- Lid over the rear part of an open-topped air duct, so the fan's air goes forward and not up.
- Datum: the motor's flange face z 0; x across from the shaft axis.
- Duct: top out to x ±58.5, its last 1.2 mm rounded off; open between x ±45, rear end at z 337.5.
- Fixings in the duct's top at z 268 and 318: M4 threads at x −51, plain 4.5 mm holes at x +51.
- A connector's base ends at z 247. Its mouth points rearward above the lid, with 8.6 mm between it and the duct's top.
- Load: fan pressure and a leaning hand. Indoor dust and splashes.
- One a motor, 2,000 a year.

A flat plate is enough, laser-cut from 1.5 mm DC01, deburred and powder-coated. It leaves 7.1 mm under the connector's mouth.

It is 117 mm wide, the whole top of the duct, and so rests on about 12 mm of flat sheet along each side. Its length of 83.5 mm runs from the duct's rear end to z 254, which stops 7 mm short of the connector's base. The corners have R2.

The two sides are fixed differently because the duct is. Over the threads there are 4.5 mm clearance holes for screws. Over the plain holes the plate has 4 mm holes for press-in studs, which lie flush on top and take nuts from below. The studs go in before coating. They also locate the plate while the screws are started.

The part in build123d (millimetres):

```python
"""Top plate. Drawn flat, top face up: y runs rearward along the motor from the plate's front edge, and x runs opposite to the brief's x. Screws hold it on the right, flush studs on the left."""

from build123d import *

CLEAR = {3: 3.4, 4: 4.5, 5: 5.5, 6: 6.6}
PLATE_T = 1.5
GUARD_AT = 337.5
STUD_D = 4
TOP_PLATE_AT, TOP_PLATE_W, TOP_PLATE_R, TOP_SCREW_X, TOP_SCREWS_AT = 254, 117, 2, 51, (268, 318)
TOP_STUDS, TOP_SCREWS = ([(side * TOP_SCREW_X, z) for z in TOP_SCREWS_AT] for side in (1, -1))

with BuildPart() as plate:
    with BuildSketch():
        RectangleRounded(TOP_PLATE_W, GUARD_AT - TOP_PLATE_AT, TOP_PLATE_R, align=(Align.CENTER, Align.MIN))
        with Locations(*[(-x, z - TOP_PLATE_AT) for x, z in TOP_SCREWS]):
            Circle(CLEAR[4] / 2, mode=Mode.SUBTRACT)
        with Locations(*[(-x, z - TOP_PLATE_AT) for x, z in TOP_STUDS]):
            Circle(STUD_D / 2, mode=Mode.SUBTRACT)
    extrude(amount=PLATE_T)

result = plate.part
```
